This shaft turns a tool table through half a turn when a rack pushes it. Heights count from the underside of the lower bearing. That bearing is a 6902 (15 mm bore, 0 to 7 mm); a 6002 (15 mm bore) sits at 32 to 41 mm. The rack has module 1 teeth with a 20 degree pressure angle; its pitch line is 10 mm from the shaft's axis and its middle at 19 mm. Below the lower bearing hangs the table, with a 12 mm bore down to −24.5 mm and a way for a 4 mm key. It must be drawn up against the bearing's inner ring by an M5 screw from below. The rack pushes with 157 N. Up to 8.5 kg hangs on the table, its centre about 90 mm below the datum, and stops sideways at 50 m/s², from 1 m/s within 10 mm. The shaft goes in from above, through the upper bearing's 32 mm seat. 300 a year.

A pitch radius of 10 mm at module 1 gives 20 teeth. I cut them on the shaft itself: a separate pinion would need a second key, with little metal left under the roots.

The torque is 157 × 10 = 1.57 N m. With 14 mm of face width the root stress is about 157 / (14 × 1 × 0.32) = 35 MPa. The hanging load bends the shaft by 8.5 × 50 × 90 = 38,250 N mm, about 300 MPa at the keyway. The keyway's ends about double that to 600 MPa, and tempered 42CrMo4 bears only some 500 MPa stop after stop. Hardening the teeth alone is therefore not enough: the shaft must be nitrided all over, which raises the limit at such a notch by half or more, to at least 750 MPa. Bending and wear decide the steel, so it is 42CrMo4, hardened and tempered, turned and hobbed, then nitrided, with 0.1 mm of backlash.

Shoulders of 17.2 mm locate both inner rings, and the journals are ground in one holding so that they run true. The 12 mm end reaches 0.2 mm into the lower bearing and stops at −24 mm, 0.5 mm short of the table's bore. The M5 screw therefore clamps the table against the ring and not against the shaft. The keyway is 14 mm long and 2.5 mm deep.

The model, in build123d:

```python
"""Pinion shaft. Its axis is z, upward; the datum, the lower bearing's underside, is at z = -39."""

import math
from collections import namedtuple
from functools import cache
from build123d import *

UP = (0, 0, 1)
BOTH = (-1, 1)
CENTRE = [(0, 0)]
PIPE = 9.728  # G1/8, ISO 228
PITCH = {2: 0.4, 2.5: 0.45, 3: 0.5, 4: 0.7, 5: 0.8, 6: 1, 8: 1.25, 10: 1.5, PIPE: 0.907}
CLEAR = {2.5: 2.9, 3: 3.4, 4: 4.5, 5: 5.5, 6: 6.6, 8: 9}
LEAD_IN = 0.4
REAM_STOCK = 0.2
DRILL_POINT = 0.18  # length of a 140 degree point, in diameters
Bore = namedtuple("Bore", "kind d depth way spots through pitch", defaults=(False, 0))


def tapped(d, depth, way, spots, through=False, pitch=None):
    return Bore("tap", d, depth, way, spots, through, pitch or PITCH[d])


def on_z(z, places):
    return [(x, y, z) for x, y in places]


def stepped(z, *steps):
    """A turned outline as (diameter, z), upward from z; a step is (diameter, length, lower chamfer, upper chamfer)."""
    points = []
    for step in steps:
        d, length, low, high = (*step, 0, 0)[:4]
        points += [(d - 2 * low, z), (d, z + low)] if low else [(d, z)]
        z = round(z + length, 3)
        points += [(d, z - high), (d - 2 * high, z)] if high else [(d, z)]
    return points


def pilot(bore):
    """Diameter and depth of the drilled hole under a thread or a reamed hole."""
    if bore.kind == "tap":
        return round(bore.d - bore.pitch + 0.01, 1), bore.depth + 3 * bore.pitch
    return bore.d - REAM_STOCK, bore.depth + 1


MODULE, PINION_TEETH, PRESSURE_ANGLE, BACKLASH = 1, 20, 20, 0.1
RACK_Z = -20
PITCH_R = MODULE * PINION_TEETH / 2
Bearing = namedtuple("Bearing", "d width inner_ring z")
BEARING_BORE, LOWER_BEARING, UPPER_BEARING = 15, Bearing(28, 7, 19.2, -39), Bearing(32, 9, 20.4, -7)  # 6902 and 6002
DISC_TOP = -64
SHAFT_END_D = 12
SHAFT_FOOT = DISC_TOP + 1
PINION_W = 14
KEY_W = 4
KEY_LENGTH = 14
KEY_Z = -48
KEY_FLOOR = 3.5
PINION_PROFILE = stepped(SHAFT_FOOT, (SHAFT_END_D - 0.02, LOWER_BEARING.z - SHAFT_FOOT + 0.2, 0.5), (BEARING_BORE + 0.01, LOWER_BEARING.width - 0.2, 0.4),
                         (17.2, RACK_Z - PINION_W / 2 - LOWER_BEARING.z - LOWER_BEARING.width), (2 * (PITCH_R + MODULE), PINION_W, 0.5, 0.5),
                         (17.2, UPPER_BEARING.z - RACK_Z - PINION_W / 2), (BEARING_BORE + 0.01, UPPER_BEARING.width, 0, 0.5))
PINION_HOLES = [tapped(5, 12, UP, on_z(SHAFT_FOOT, CENTRE))]


def outline(points, plane=Plane.XY):
    """A closed outline on the plane; a third number rounds its corner."""
    with BuildSketch(plane) as sketch:
        turning = sum(a[0] * b[1] - b[0] * a[1] for a, b in zip(points, [*points[1:], points[0]]))
        Polygon(*[p[:2] for p in (points if turning > 0 else points[::-1])], align=None)
        for u, v, radius in (p for p in points if len(p) > 2 and p[2]):
            fillet(sketch.vertices().sort_by_distance((u, v, 0))[0], radius)
    return sketch.sketch


def at_x(x):
    return Plane.YZ.offset(x)


def half_section(profile):
    return outline([(0, profile[0][1]), *[(d / 2, z) for d, z in profile if d], (0, profile[-1][1])], Plane.XZ)


@cache
def hole_shape(kind, d, depth, through, pitch):
    """What a hole takes away, from its mouth at the origin along +z."""
    profile = [(d, 0), (d, depth)]
    if kind in ("ream", "bore"):
        profile = [(d + 2 * LEAD_IN, 0), (d, LEAD_IN), (d, depth)]
    if kind == "lead":
        profile = [(d + 2 * depth, 0), (d - 2 * depth, 2 * depth)]
    if kind == "sink":
        profile = [(2.24 * d, 0), (CLEAR[d], (2.24 * d - CLEAR[d]) / 2), (CLEAR[d], depth)]  # ISO 10642
    if not through and kind in ("tap", "ream"):
        core, deep = pilot(Bore(kind, d, depth, UP, [], through, pitch))
        profile += [(core, depth), (core, deep)]
    if not through and kind in ("tap", "ream", "drill"):
        profile.append((0, profile[-1][1] + DRILL_POINT * profile[-1][0]))
    with BuildPart() as shape:
        revolve(half_section(profile), Axis.Z)
    return shape.part


def drill(holes):
    """Cuts the listed holes in the piece that is being built."""
    for bore in holes:
        shape = hole_shape(bore.kind, bore.d, bore.depth, bore.through, bore.pitch)
        with Locations(*[Plane(spot, z_dir=bore.way).location for spot in bore.spots]):
            add(shape, mode=Mode.SUBTRACT)


def tooth_gap():
    """The room between two involute teeth, next to the tooth on +x."""
    angle = math.radians(PRESSURE_ANGLE)
    base, root, step = PITCH_R * math.cos(angle), PITCH_R - 1.25 * MODULE, 2 * math.pi / PINION_TEETH

    def flank(r, side):
        roll = math.acos(min(base / r, 1))
        half_tooth = step / 4 - BACKLASH / (2 * PITCH_R) + math.tan(angle) - angle - math.tan(roll) + roll
        turn = step / 2 + side * (step / 2 - half_tooth)
        return r * math.cos(turn), r * math.sin(turn)

    radii = [base + (PITCH_R + 1.2 * MODULE - base) * k / 5 for k in range(6)]
    with BuildSketch() as gap:
        with BuildLine():
            for side in BOTH:
                Spline(*[flank(r, side) for r in radii])
            Polyline(flank(base, -1), flank(root, -1), flank(root, 1), flank(base, 1))
            Line(flank(radii[-1], -1), flank(radii[-1], 1))
        make_face()
    return gap.sketch


gap = tooth_gap()
with BuildPart() as shaft:
    revolve(half_section(PINION_PROFILE), Axis.Z)
    with BuildSketch(Plane.XY.offset(RACK_Z)):
        with PolarLocations(0, PINION_TEETH):
            add(gap)
    extrude(amount=PINION_W / 2, both=True, mode=Mode.SUBTRACT)
    with BuildSketch(at_x(KEY_FLOOR)):
        with Locations((0, KEY_Z)):
            SlotOverall(KEY_LENGTH, KEY_W, rotation=90)
    extrude(amount=KEY_W, mode=Mode.SUBTRACT)
    drill(PINION_HOLES)

result = shaft.part
```
